- Pins a lift actuator's forked ends to steel lugs, one at each end, in a hospital bed mover.
- Datum: the outer face of the fork on the side where the pin enters. The fork is 24 mm thick, with a central slot of 11.5 mm; the lug in it is 10 mm thick.
- Holes in fork and lug: 10 mm, reamed in the lug.
- Load: 6 kN across the pin, with a few degrees of swing at most.
- It must stay in place under vibration, yet come out with hand tools inside a narrow column that is open to the front.
- Two for each machine, 240 a year.

The pin is loaded in double shear: 6,000/(2 × 78) = 38 MPa. Bending decides. With the load spread over lug and fork cheeks, the middle sees 19 N m, or about 200 MPa on a 10 mm pin. C45 takes that without heat treatment.

The shank is turned to 9.95 mm, so that it slides in by hand. A head of 15 × 3 mm stops it at one side. At the other, an 8 mm groove takes a DIN 6799 clip, which is pushed on from the front, where there is room; a split pin would need bending in a corner. The groove starts at 24.2 mm, which leaves 0.2 mm of end play on the fork. Beyond it, 2.75 mm of shank keep the groove's edge from breaking out.

Chamfers of 0.5 mm help it into the holes, and blackening keeps off rust in a dry column.

The model, in CadQuery:

```python
"""Clevis pin."""

import cadquery as cq

LEAD_IN = 0.5
CLEVIS_D = 24
PIN_D = 10

head = (
    cq.Workplane("XY", origin=(0, 0, -3))
    .circle(15 / 2)
    .extrude(3)
    .edges("%CIRCLE")
    .chamfer(LEAD_IN)
)

pin = (
    cq.Workplane("XY")
    .circle((PIN_D - 0.05) / 2)
    .extrude(CLEVIS_D + 4)
    .faces(">Z")
    .edges()
    .chamfer(LEAD_IN)
)

# groove for DIN 6799 8
groove = (
    cq.Workplane("XY", origin=(0, 0, CLEVIS_D + 0.2))
    .circle(PIN_D)
    .circle(8 / 2)
    .extrude(1.25 - 0.2)
)

result = head.union(pin).cut(groove)
```
